The lid closes the front deck and nose of a ride-on lifter cart against rain, and comes off for service with the lift cylinder in place. Datum: X forward from the seam with the rear lid, Y from the centre plane, Z up from the support tabs.

- Tabs tapped M8 at X 56 and 596, Y ±155.
- Side covers leave 522 mm of width. Their outline runs level at Z +2 to X 658, falls at 27° to X 941, then drops upright to Z −298.
- Keel ends at X 939 are tapped M6 at Y ±77.5, Z −285.
- The cylinder stays within X 77 to 232, 80 mm wide. The mast stands just behind the seam.
- Two hoses in grommets for 16 mm holes: (71, −75) and (101, −100).
- Two lamps with M8 screws at Y ±170, Z −218, their leads 20 mm higher.
- 60 a year.

One sheet can follow the whole outline, because deck, slope and nose meet in two parallel bends: 27° and 63°. So I cut it from 2 mm DC01 and fold it twice, with no welded corner to leak. Its top then lies flush at Z +2.

- **Width:** 520 mm leaves 1 mm a side between the covers.
- **Slot:** 100 mm wide, 10 mm clear of the cylinder on each side. It is open at the rear edge, so the lid slides off forwards past the standing cylinder, once hoses and lamp leads are undone. Bare, the slot lets rain in: it is 308 mm long, and about 255 cm² stays open round the cylinder. So two flaps of 2 mm EPDM, 62 mm wide and 320 mm long, lie under its long edges, from the lid's rear edge forwards. Six 3.2 mm blind rivets hold each flap, in 3.3 mm holes at Y ±56, with washers under the rubber. They meet on the centre plane, and are cut across every 20 mm from there out to Y ±50, so that the cylinder pushes aside only the strips it touches. Uncut, they would gape ahead of it and behind it. With the flaps, about 20 cm² stays open, in the corners between the strips and the round cylinder. Some water still drips through there and at the cuts; most of it falls between the keels, to the drain in the floor.
- **Fixing:** four 9 mm holes for M8 knobs on the deck, which open by hand, and two 7 mm holes for M6 screws low on the nose.
- **Lamps:** a 9 mm hole for each screw and a 12 mm hole for each lead.
- **Hoses:** two 16 mm holes for the grommets.

All holes are cut in the flat, before folding.

CAD program (build123d, mm):

```python
"""Front lid. X here is the brief's X plus 339; Y and Z of the solid are the brief's. The constants for Z are heights above the floor, the brief's Z plus 673."""

import math
from collections import namedtuple
from build123d import *

DECK_Z = 675
SKIN = 2
SKIN_R = 2
NOSE_X = 1280
SLOPE_X = 997
SLOPE = 27
LID_HALF, LID_SEAM = 260, 339
ARCH_Z = 375
BEAM_Y = 70
BEAM_T = 15
KNOB_XS, KNOB_Y = (-165, 395, 935), 155
NOSE_SCREW_Z, HEADLAMP_Y, HEADLAMP_Z, HEADLAMP_LEAD = 388, 170, 455, 20
DECK_HOSES = [(410, -75), (440, -100)]
FLAP_RIVETS = [(x, y) for x in range(350, 651, 60) for y in (-56, 56)]  # they hold two rubber flaps under the slot's long edges
Z = Vector(0, 0, 1)
Around = namedtuple("Around", "x y r")  # the outline wraps round this circle
Flange = namedtuple("Flange", "at heading span angle face flanges", defaults=[()])
Blank = namedtuple("Blank", "t r face flanges")


def cos(a):
    return math.cos(math.radians(a))


def tan(a):
    return math.tan(math.radians(a))


def outline(*nodes):
    """A face through corners (x, y), rounded corners (x, y, radius) and Around circles."""
    if sum(a[0] * b[1] - a[1] * b[0] for a, b in zip(nodes, nodes[1:] + nodes[:1])) < 0:
        nodes = nodes[::-1]
    wraps = [n.r if isinstance(n, Around) else 0 for n in nodes]
    lines = []
    for k, a in enumerate(nodes):
        j = (k + 1) % len(nodes)
        p, q = Vector(*a[:2]), Vector(*nodes[j][:2])
        way = (q - p).normalized().rotate(Axis.Z, math.degrees(math.asin((wraps[k] - wraps[j]) / (q - p).length)))
        lines.append([p + way.cross(Z) * wraps[k], q + way.cross(Z) * wraps[j], way])
    arcs = {}
    for k, node in enumerate(nodes):
        before, after, corner = lines[k - 1], lines[k], Vector(*node[:2])
        turn = math.degrees(math.atan2(before[2].cross(after[2]).Z, before[2].dot(after[2])))
        if wraps[k]:
            arcs[k] = corner + (before[1] - corner).rotate(Axis.Z, turn % 360 / 2)
        elif len(node) > 2 and node[2]:
            back = node[2] * tan(abs(turn) / 2)
            before[1], after[0] = corner - before[2] * back, corner + after[2] * back
            arcs[k] = corner + (after[2] - before[2]).normalized() * node[2] * (1 / cos(turn / 2) - 1)
    edges = []
    for k, (p, q, _) in enumerate(lines):
        edges += [Edge.make_three_point_arc(lines[k - 1][1], arcs[k], p)] if k in arcs else []
        edges += [Edge.make_line(p, q)] if (q - p).length > 1e-6 else []
    return Face(Wire(edges))


def rect(x0, x1, y0, y1, r=0):
    return outline((x0, y0, r), (x1, y0, r), (x1, y1, r), (x0, y1, r))


def discs(d, *points):
    return [Face(Wire.make_circle(d / 2, Plane((*p, 0)))) for p in points or [(0, 0)]]


def pierced(face, *openings):
    return face.cut(*openings).faces()[0]


def setback(angle, t=SKIN, r=SKIN_R):
    """From a bend's outer corner to where its flat begins."""
    return (r + t) * tan(abs(angle) / 2)


def fold(blank, face=None, flanges=None, place=Location()):
    """Sheet metal: the base face, and each flange on its bend. A flange's Y leads away from the bend; a positive angle folds up."""
    extrude(place * (face or blank.face), blank.t, dir=Plane(place).z_dir)
    for f in blank.flanges if flanges is None else flanges:
        root = place * Pos(*f.at) * Rot(0, 0, f.heading)
        centre = Pos(0, 0, blank.t + blank.r if f.angle > 0 else -blank.r)
        hinge = Plane(root * centre)
        revolve(root * (Plane.XZ * rect(*f.span, 0, blank.t)), Axis(hinge.origin, hinge.x_dir * math.copysign(1, f.angle)), abs(f.angle))
        fold(blank, f.face, f.flanges, root * centre * Rot(f.angle, 0, 0) * centre.inverse())


SLOPE_DROP = (NOSE_X - SLOPE_X) * tan(SLOPE)


def front_lid_blank():
    span, brow_z = (-LID_HALF, LID_HALF), DECK_Z - SLOPE_DROP - setback(90 - SLOPE)
    x1, slope = SLOPE_X - setback(SLOPE), (NOSE_X - SLOPE_X) / cos(SLOPE) - setback(SLOPE) - setback(90 - SLOPE)
    deck = pierced(rect(LID_SEAM + 1, x1, *span), rect(LID_SEAM - 30, 648, -50, 50, 20), *discs(9, *[(x, s * KNOB_Y) for x in KNOB_XS[1:] for s in (-1, 1)]), *discs(16, *DECK_HOSES), *discs(3.3, *FLAP_RIVETS))
    lamps = [hole for d, z in ((9, HEADLAMP_Z), (12, HEADLAMP_Z + HEADLAMP_LEAD)) for hole in discs(d, *[(s * HEADLAMP_Y, brow_z - z) for s in (-1, 1)])]
    front = pierced(rect(*span, 0, brow_z - ARCH_Z), *lamps, *discs(7, *[(s * (BEAM_Y + BEAM_T / 2), brow_z - NOSE_SCREW_Z) for s in (-1, 1)]))
    return Blank(SKIN, SKIN_R, deck, [Flange((x1, 0), -90, span, -SLOPE, rect(*span, 0, slope), [Flange((0, slope), 0, span, SLOPE - 90, front)])])


blank = front_lid_blank()

with BuildPart() as p:
    fold(blank)

result = p.part
```
